- Sits between the clamping nut of a bushing and its rubber ring seal. It presses the seal down and holds it in.
- Datum: the part's lower face, on the stem axis; heights are upward.
- Seal: 94 mm outside, 55 mm bore. Its round crown lies near the datum, and its upper flank slopes 30 degrees from flat, rising inward.
- Stem: 55 mm. Its M55 x 3 thread begins 23 to 29 mm above the datum, depending on the tank cover's thickness. The part slides on over this thread.
- Nut: hexagon, 85 mm across flats, turned on the part's upper face under load. It must not reach the end of the thread.
- Force: up to 23 kN.
- Rain and sun outside; live at 3 kV.
- Make 2,000 a year.

The nut fixes the height. The stem's thread may begin as high as 29 mm, so a 38 mm cap keeps the nut at least 9 mm above its end.

Underneath, a 30 degree cone matches the seal's flank and drives the rubber against the stem. Before it comes a straight skirt, 94 mm wide and 5 mm deep, which shuts in the crown. The skirt's wall is 5.5 mm. If the rubber pressed like a fluid, 23 kN on 4,560 mm² would be 5 MPa, and the hoop stress 5 x 47 / 5.5 = 43 MPa, which brass bears.

The 55.2 mm bore centres the cap on the stem. About 21 mm of it stays straight, many thread pitches, so it slides on freely. The outside is 105 mm, wider than the nut's 98 mm corners.

The part is turned from hollow bar in brass CW617N, with seat and bore in one chucking.

The model, in CadQuery:

```python
"""Cap."""

from math import radians, tan
import cadquery as cq

EDGE = 0.5  # broken edges of turned brass
CAP_D = 105
CAP_H = 38
SEAL_D = 94
GLAND_BORE = 55.2  # the cap slides over the stem's thread and is centred by the stem
CAP_SEAT = (30, 5, 2)  # its skirt shuts in the seal's crown


def rise(run, angle):
    return run * tan(radians(angle))


def seat_depth(angle, skirt):
    return skirt + rise((SEAL_D - GLAND_BORE) / 2, angle)


def seal_seat(angle, skirt, lip):
    """The hollow for the ring seal, from the face at z = 0 upward."""
    depth = seat_depth(angle, skirt)
    return (
        cq.Workplane("XZ")
        .moveTo(0, -1)
        .lineTo(CAP_D / 2, -1)
        .lineTo(CAP_D / 2, 0)
        .lineTo(SEAL_D / 2 + lip, 0)
        .tangentArcPoint((SEAL_D / 2, lip), relative=False)
        .lineTo(SEAL_D / 2, skirt)
        .lineTo(GLAND_BORE / 2, depth)
        .lineTo(0, depth)
        .close()
        .revolve(360, (0, 0), (0, 1))
    )


cap = (
    cq.Workplane("XY")
    .circle(CAP_D / 2)
    .circle(GLAND_BORE / 2)
    .extrude(CAP_H)
    .edges("%CIRCLE")
    .chamfer(EDGE)
    .cut(seal_seat(*CAP_SEAT))
)

result = cap
```
